Design the arm that joins one rotor of a teaching quadcopter to its centre. Distances r run outward from the craft's centre.

- Root: between two flat plates that end at r = 50, with M3 screws at r = 38 and 45. The arm slides in from outside and is located by a screw head 5.6 mm across at r = 21.6.
- Motor: on top at r = 111, four M3 on a 16 mm circle at 45 degrees to the arm. Its 5.2 mm shaft screw is reached from below.
- Leg: two upright plates, inner faces 10 mm apart, pushed on from the sides. Their slots run from r = 92 to 129 and are 5.2 mm high.
- Guard: one M3 screw at r = 143.

Loads: 226 N upward at r = 107 in a hard landing, with at most 8 mm of sink there; 16 N thrust; 0.2 N m motor torque. 1,200 a year.

Landing governs. At the plates' edge the moment is 226 x 57 = 12,900 N mm. A section 12 mm wide and 5 mm thick has 50 mm³, so the stress is 258 MPa. The screw hole at r = 45 leaves 8.8 mm of width, or 36.7 mm³; if the whole moment reaches it, the stress there is 351 MPa. Glass-epoxy (FR4) bears 415 along the sheet but only 345 across it, so the arm is cut lengthwise. It springs back. I estimate 7.9 mm of sink, which needs a test.

The arm is drilled and routed from 5 mm plate. Plate as pressed may measure 5.3 mm and jam in the 5.2 mm slots, so it is bought sanded to ±0.1 mm. The upper edge has a 0.3 mm chamfer as a lead-in.

The root is a fork 5.8 mm wide, which slides round the screw head and stops on it. The neck is 10 mm wide, to fit between the leg plates. The motor pad widens to 23 mm and passes through their slots with 0.1 mm of play at each end. Round reliefs let the plates' edges sit fully in its corners.

A 6.5 mm hole gives access to the shaft screw. Two windows of 7.5 x 7 mm beside it save weight.

The part in FreeCAD (millimetres):

```python
"""Arm."""

import math
import FreeCAD as App
import Part
from FreeCAD import Vector

HOLE_M3 = 3.2
RELIEF_R = 1.1  # lets a square edge into a routed corner
FIT = 0.1  # play on each side of a tongue in its slot
LEAD_IN = 0.3  # tumbled edge that leads an arm between the plates and into its leg
ROTORS = [(225, 1, 60), (135, -1, 38), (45, 1, 8), (315, -1, 16)]
ROTOR_R = 111
ARM_T = 5
ARM_W = 12
NECK_W = 10
ARM_TIP = 147
ARM_ROOT, ROOT_W, FORK_W = 20, 10, 5.8  # the root forks round a stack screw's head
PAD_FROM, PAD_TO, PAD_W = 92, 129, 23
MOTOR_PCD, SHAFT_HOLE = 16, 6.5  # four M3 of a 22 or 23 mm motor
PAD_WINDOW, PAD_WINDOW_PITCH = (7.5, 7), 22  # lightening windows under the motor
STACK_PITCH = 30.5  # standard flight stack
STACK_R = STACK_PITCH / math.sqrt(2)
HANGER_R, ROOT_SCREW_R, TIP_SCREW_R = 38, 45, 143
DIAGONALS = [rotor[0] for rotor in ROTORS]


def polar(r, angle, across=0):
    """The point r along the ray at that angle, and across to its left."""
    c, s = math.cos(math.radians(angle)), math.sin(math.radians(angle))
    return (r * c - across * s, r * s + across * c)


def rounded(corners):
    """An outline through corners (x, y, radius); a square inner corner of radius 0 gets a relief."""
    points = [Vector(x, y, 0) for x, y, radius in corners]
    arcs = []
    for i, (x, y, radius) in enumerate(corners):
        p = points[i]
        u = (points[i - 1] - p).normalize()
        v = (points[(i + 1) % len(points)] - p).normalize()
        bisector = (u + v).normalize()
        if radius:
            a = u.getAngle(v) / 2
            reach = radius / math.tan(a)
            middle = p + bisector * (radius / math.sin(a) - radius)
        else:
            # the relief's centre lies 0.6 of its radius out of the material both ways
            reach = (0.6 + 0.8) * RELIEF_R
            middle = p + (u + v) * (0.6 * RELIEF_R) - bisector * RELIEF_R
        arcs.append((p + u * reach, middle, p + v * reach))
    edges = []
    for i, arc in enumerate(arcs):
        edges.append(Part.LineSegment(arcs[i - 1][2], arc[0]).toShape())
        edges.append(Part.Arc(*arc).toShape())
    return Part.Face(Part.Wire(edges))


def about_x(half):
    return half + [(x, -y, r) for x, y, r in reversed(half) if y]


def on_diagonals(r):
    return [polar(r, angle) for angle in DIAGONALS]


MOTOR_HOLES = on_diagonals(MOTOR_PCD / 2)

neck, start, end = NECK_W / 2, PAD_FROM + FIT, PAD_TO - FIT
half = [(ARM_TIP, neck, 2.5), (end, neck, 0), (end, 8.5, 1), (ROTOR_R + 10, 8.5, 3), (ROTOR_R + 6, PAD_W / 2, 4), (ROTOR_R - 6, PAD_W / 2, 4), (ROTOR_R - 10, 8.5, 3),
        (start, 8.5, 1), (start, neck, 0), (72, neck, 40), (60, ARM_W / 2, 40), (HANGER_R - 4, ARM_W / 2, 20), (ARM_ROOT, ROOT_W / 2, 1)]
up = Vector(0, 0, ARM_T)
arm = rounded(about_x(half)).extrude(up)

# fork
w = FORK_W / 2
fork_end = Part.Arc(Vector(STACK_R, -w, 0), Vector(STACK_R + w, 0, 0), Vector(STACK_R, w, 0)).toShape()
fork_sides = Part.makePolygon([Vector(STACK_R, w, 0), Vector(ARM_ROOT - 2, w, 0), Vector(ARM_ROOT - 2, -w, 0), Vector(STACK_R, -w, 0)])
arm = arm.cut(Part.Face(Part.Wire([fork_end] + fork_sides.Edges)).extrude(up))
fork_edges = [e for e in arm.Edges
              if abs(e.CenterOfMass.x - ARM_ROOT) < 1e-4 and abs(abs(e.CenterOfMass.y) - w) < 1e-4]
arm = arm.makeFillet(0.8, fork_edges)  # lead-in of the fork

# the top has no holes yet, so all its edges are on the outline
arm = arm.makeChamfer(LEAD_IN, [e for e in arm.Edges if e.BoundBox.ZMin > ARM_T - 0.01])

# holes and windows
holes = [(r, 0) for r in (HANGER_R, ROOT_SCREW_R, TIP_SCREW_R)] + [(ROTOR_R + x, y) for x, y in MOTOR_HOLES]
cutters = [Part.makeCylinder(HOLE_M3 / 2, ARM_T, Vector(x, y, 0)) for x, y in holes]
cutters.append(Part.makeCylinder(SHAFT_HOLE / 2, ARM_T, Vector(ROTOR_R, 0, 0)))
dx, dy = PAD_WINDOW[0] / 2, PAD_WINDOW[1] / 2
for x in (ROTOR_R - PAD_WINDOW_PITCH / 2, ROTOR_R + PAD_WINDOW_PITCH / 2):
    window = rounded([(x + dx, dy, 2.5), (x - dx, dy, 2.5), (x - dx, -dy, 2.5), (x + dx, -dy, 2.5)])
    cutters.append(window.extrude(up))
arm = arm.cut(cutters)

result = arm
Part.show(result)
```
